We need the upright that carries one side of a pallet truck's lift linkage; 600 a year. Take the lower pivot axis as datum. The upper pivot is 384 above it. Both pivots are tubes of 36 outside diameter that cross the upright. Linkage plates swing past on both sides, 46 apart. The lower pivot pulls with up to 15 kN, mostly upward, the upper with about 5 kN.

The upright stands on a deck whose top is 14.1 below the datum and whose underside is 30 below. The deck is slotted from 31 ahead of the datum rearward. A battery shelf lies on top, its underside 502.3 above and its front edge 37 ahead. A cross wall's rear face is 57 behind. A bracket for a suspension rod sits 342 above, held by M8 screws 69 and 109 ahead.

The part has to join two pivots, a deck, a shelf and a bracket in one plane, so it is a single plate. I cut it by laser from 19.05 mm S355. That leaves about 13 mm on each side to the swinging plates, and takes M8 threads in its edge.

The lower pivot sits close to the deck. If the plate ended on the deck's top, the 36.4 hole would break through its lower edge, since 18.2 is more than 14.1. I therefore let a foot down into the deck's slot, to the deck's underside, which leaves 11.8 mm below the hole.

At 15 kN the tube bears on 36 x 19.05 mm, or 22 MPa. Below the bracket the plate reaches 124 ahead of the datum, to form a ledge. Above it I narrow the plate to 94, the width from shelf edge to cross wall. The ledge's two M8 holes are tapped after welding, 19 deep.

The model, in build123d:

```python
"""Tower. Carries the crank's pivot, the upper link's pivot and the guide rod's stay.

Drawn from the truck's origin, with x toward the rear and y up: the datum, the lower pivot's axis, lies at (-221, 173)."""

from build123d import *

T13 = 12.7
T16 = 15.88
T19 = 19.05
SLOT_HIGH = 143
DECK_TOP = SLOT_HIGH + T16
BAY_FRONT = -258
SHELF_TOP = 688
SHELF_LOW = SHELF_TOP - T13
BULKHEAD_REAR, LEDGE, TOWER_FRONT = -164, 515, -345     # inner frame
CRANK_PIVOT = (-221, 173)
LINK_RISE = 384
LINK_PIVOT = (CRANK_PIVOT[0], CRANK_PIVOT[1] + LINK_RISE)
HUB_OD = 36
STAY_SCREWS = (-330, -290)


def outline(*corners):
    """A face through corners (x, y), or (x, y, radius) where it is rounded; always counter-clockwise."""
    if sum(a[0] * b[1] - a[1] * b[0] for a, b in zip(corners, corners[1:] + corners[:1])) < 0:
        corners = corners[::-1]
    face = Face(Wire.make_polygon([c[:2] for c in corners]))
    for x, y, radius in (c for c in corners if len(c) == 3):
        face = face.fillet_2d(radius, [face.vertices().sort_by_distance((x, y, 0))[0]])
    return face


def turned(*corners):
    """Half the section of a round piece, (radius, z)."""
    return Plane.XZ * outline(*corners)


PITCH = {3: 0.5, 4: 0.7, 5: 0.8, 6: 1.0, 8: 1.25, 10: 1.5, 16: 2.0, 20: 2.5}


def tapped(size, depth, pitch=None):
    """A blind tapped hole down from z = 0, with its core drill running on."""
    pitch = pitch or PITCH[size]
    core, end = round(size - pitch + 0.01, 1) / 2, depth + 3 * pitch
    return Solid.revolve(turned((0, 0), (size / 2, 0), (size / 2, -depth), (core, -depth), (core, -end), (0, -end - 0.6 * core)), 360, Axis.Z)


def seat(at, way):
    """A place whose z points that way."""
    return Plane(at, x_dir=(0, 1, 0) if abs(Vector(way).normalized().Y) < 0.9 else (1, 0, 0), z_dir=way).location


slot = CRANK_PIVOT[0] - 28
with BuildPart() as tower:
    extrude(outline((TOWER_FRONT, DECK_TOP), (slot, DECK_TOP), (slot, SLOT_HIGH, 8), (BULKHEAD_REAR - 25, SLOT_HIGH, 10), (BULKHEAD_REAR, DECK_TOP + 20, 10), (BULKHEAD_REAR, SHELF_LOW),
                    (BAY_FRONT, SHELF_LOW), (BAY_FRONT, LEDGE, 10), (TOWER_FRONT, LEDGE, 3)), T19)
    with Locations(CRANK_PIVOT, LINK_PIVOT):
        Hole((HUB_OD + 0.4) / 2)
    with Locations(*(seat((y, LEDGE, T19 / 2), (0, 1, 0)) for y in STAY_SCREWS)):
        add(tapped(8, 19), mode=Mode.SUBTRACT)

result = tower.part
```
